A grain sampling arm turns on an upright spindle in a fixed bearing housing. This part closes the top of the housing and holds the shaft seal. Heights are from the housing's top face.

- Housing: bore 160 mm, outside 194 mm, four M6 threads 14 mm deep on a 177 mm circle.
- Seal: 105 × 130 × 12 mm, held concentric with the bore. The spindle is 105 mm there.
- Below: the bearing's turning inner ring ends at -7 mm. A 5 mm grease way enters the bore at -9 mm and must stay open.
- Above: a gear turns with the spindle. Its screw heads hang down to +22 mm inside radius 79 mm; from there to radius 102 mm it leaves room up to +32 mm.
- Rain and dust outside, grease inside; no load beyond pressing in the seal.
- 120 a year.

The cap has to centre a seal and fit under a turning gear. I turn it from a slice of thick S235 tube, which wastes less than solid bar, and paint it.

A 159.8 mm spigot centres it in the 160 mm bore. The spigot is only 4 mm deep, so it stays 3 mm above the bearing's inner ring and 2.5 mm above the edge of the grease way. The seal sits in a pocket of 130 mm, 12 mm deep, flush with the top. Under it a floor 6 mm thick, bored to 112 mm, backs the seal and clears the spindle by 3.5 mm all round.

The flange matches the housing at 194 mm and is 14 mm thick: the seal's 12 mm plus 2 mm of floor above the joint. Four 6.6 mm holes take M6 cap screws, whose heads end at +20 mm and lie outside the circle of the gear's screws.

The part in CadQuery (millimetres):

```python
"""Seal cap."""

import cadquery as cq

EDGE = 0.5  # lead-in on turned pieces
CLEAR = {4: 4.5, 5: 5.5, 6: 6.6, 8: 9, 10: 11, 12: 13.5, 16: 17.5}  # clearance holes
HOUSING_D = 194
UPPER_TAPER_D = 160  # 30218
SEAL_D, SEAL_W, CAP_T, CAP_CIRCLE = 130, 12, 14, 177

spigot, floor = UPPER_TAPER_D - 0.2, CAP_T - SEAL_W

# end edges, both edges of the bore and both edges of the rim
outside_corners = (
    cq.selectors.StringSyntaxSelector("<Z or >Z")
    + cq.selectors.RadiusNthSelector(0)
    + cq.selectors.RadiusNthSelector(-1)
)

cap = (
    cq.Workplane("XZ")
    .polyline([
        (112 / 2, -4),
        (spigot / 2, -4),
        (spigot / 2, 0),
        (HOUSING_D / 2, 0),
        (HOUSING_D / 2, CAP_T),
        (SEAL_D / 2, CAP_T),
        (SEAL_D / 2, floor),
        (112 / 2, floor),
    ])
    .close()
    .revolve(360, (0, 0, 0), (0, 1, 0))
    .edges(outside_corners)
    .chamfer(EDGE)
)

cap = (
    cap.faces(">Z")
    .workplane(origin=(0, 0, 0))
    .polarArray(CAP_CIRCLE / 2, 45, 360, 4)
    .hole(CLEAR[6])
)

result = cap
```
